Design the planet gear for a robot joint's single-stage gearbox, in which three of them run between a 12-tooth sun (module 1, 20°, profile shift +0.3) and a fixed 96-tooth ring, shift -0.3, on pins 27 mm from the sun's axis. At peak each mesh carries 740 N, reversing as the leg changes direction; the gear runs in grease on a needle bearing of 12 mm outside diameter and 12 mm length, between hardened 14 mm shims that stand 13.2 mm apart. Sun and ring are slid in endwise at assembly, our shop doesn't grind tooth flanks, low mass matters, and we need 3,000 a year.

The centre distance and the two mating gears fix 42 teeth with a shift of -0.3. The flank pressure at the small sun is about 1.2 GPa, so I use 16MnCr5, hobbed and case hardened. Only the bore and both faces are ground afterwards.

Unground flanks move a little in hardening, so each tooth is thinned by 0.045 mm to keep the mesh free. The tooth ends have 0.7 mm chamfers for sliding into mesh.

The 13 mm face leaves 0.2 mm of end play. A solid gear would be heavy, so both sides are turned down to a 2.5 mm web with six 7 mm holes. That removes about 60 g.

The rim keeps 2.75 mm under the tooth roots. The hub keeps 1.8 mm round the 11.98 mm bore, into which the drawn-cup bearing is pressed. Its ground end faces run on the outer 0.7 mm of the shims.

CAD program (build123d, mm):

```python
"""Planet."""

from math import acos, cos, degrees, pi, radians, sin, tan
from build123d import *

EDGE = 0.3
PRESS = 0.02
NEEDLE = (8, 12, 12)  # HK0812
MODULE, PRESSURE_ANGLE, SHIFT = 1, 20, 0.3
THINNING = 0.045  # each gear: 0.09 a mesh and 11.5 arcmin at the output, since the hardened flanks aren't ground
TOOTH_LEAD = 0.8  # chamfer for sliding into mesh, from a corner 0.1 outside the tips; it leaves 0.7 on the teeth
PLANET_TEETH = 42
PLANET_TIP_D = MODULE * (PLANET_TEETH + 2 - 2 * SHIFT)
FACE_W = 13
PLANET_HUB_D, PLANET_RIM_D, PLANET_WEB, PLANET_FILLET = 15.6, 33.4, 2.5, 1
WEB_HOLES, WEB_HOLE_D = 6, 7
NEEDLE_SEAT_D = NEEDLE[1] - PRESS


def polar(r, angle):
    return r * cos(radians(angle)), r * sin(radians(angle))


def circle_of(r, count, start=0):
    return [polar(r, start + 360 * k / count) for k in range(count)]


WEB_HOLE_AT = circle_of((PLANET_HUB_D + PLANET_RIM_D) / 4, WEB_HOLES)


def chamfered(points):
    """Corners (r, z), where (r, z, c) stands for one with a chamfer c."""
    out = []
    for k, (r, z, *c) in enumerate(points):
        here = Vector(r, z)
        for other in (points[k - 1], points[(k + 1) % len(points)]) if c else ():
            end = here + (Vector(*other[:2]) - here).normalized() * c[0]
            out.append((round(end.X, 4), round(end.Y, 4)))
        out += [] if c else [(r, z)]
    return out


def section(points):
    """The half section of a turned piece, ready to revolve."""
    with BuildSketch(Plane.XZ) as sketch:
        with BuildLine():
            Polyline(*chamfered(points), close=True)
        make_face()
    return sketch.sketch


def flank(module, teeth, shift, thinning, root_d, tip_d, count=6):
    """One involute flank from root to tip: (radius, angle from the tooth's middle)."""
    alpha = radians(PRESSURE_ANGLE)
    base = module * teeth / 2 * cos(alpha)
    half = (pi / 2 + 2 * shift * tan(alpha) - thinning / module) / teeth + tan(alpha) - alpha
    first, last = (tan(acos(base / max(d / 2, base))) for d in (root_d, tip_d))
    rolls = [(first**1.5 + (last**1.5 - first**1.5) * k / (count - 1)) ** (2 / 3) for k in range(count)]
    return [(r := base * (1 + t * t) ** 0.5, degrees(half - t + acos(base / r))) for t in rolls]


def gear(module, teeth, shift, thinning, root_d=None, tip_d=None):
    """A spur gear's outline, with a tooth on +x."""
    root_d = root_d or module * (teeth - 2.5 + 2 * shift)
    tip_d = tip_d or module * (teeth + 2 + 2 * shift)
    side, pitch = flank(module, teeth, shift, thinning, root_d, tip_d), 360 / teeth
    (foot_r, foot), (_, top) = side[0], side[-1]
    with BuildSketch() as sketch:
        with BuildLine():
            for a in (pitch * k for k in range(teeth)):
                for way in (-1, 1):
                    Spline(*[polar(r, a + way * t) for r, t in side])
                    if foot_r > root_d / 2 + 0.001:
                        Line(polar(root_d / 2, a + way * foot), polar(foot_r, a + way * foot))
                ThreePointArc(*[polar(tip_d / 2, a + t) for t in (-top, 0, top)])
                ThreePointArc(*[polar(root_d / 2, a + t) for t in (foot, pitch / 2, pitch - foot)])
        make_face()
    return sketch.sketch


PLANET_BLANK = [(0, 0), (PLANET_TIP_D / 2 + 0.1, 0, TOOTH_LEAD), (PLANET_TIP_D / 2 + 0.1, FACE_W, TOOTH_LEAD), (0, FACE_W)]

depth = (FACE_W - PLANET_WEB) / 2
with BuildPart() as planet:
    extrude(gear(MODULE, PLANET_TEETH, -SHIFT, THINNING), amount=FACE_W)
    revolve(section(PLANET_BLANK), Axis.Z, mode=Mode.INTERSECT)
    with BuildSketch(Plane.XZ):
        with Locations(*[((PLANET_HUB_D + PLANET_RIM_D) / 4, z) for z in (0, FACE_W)]):
            RectangleRounded((PLANET_RIM_D - PLANET_HUB_D) / 2, 2 * depth, PLANET_FILLET)
    revolve(axis=Axis.Z, mode=Mode.SUBTRACT)
    with Locations(*WEB_HOLE_AT):
        Hole(WEB_HOLE_D / 2)
    with Locations(Pos(0, 0, FACE_W), Rot(180, 0, 0)):
        CounterSinkHole(NEEDLE_SEAT_D / 2, NEEDLE_SEAT_D / 2 + EDGE, FACE_W, 90)

result = planet.part
```
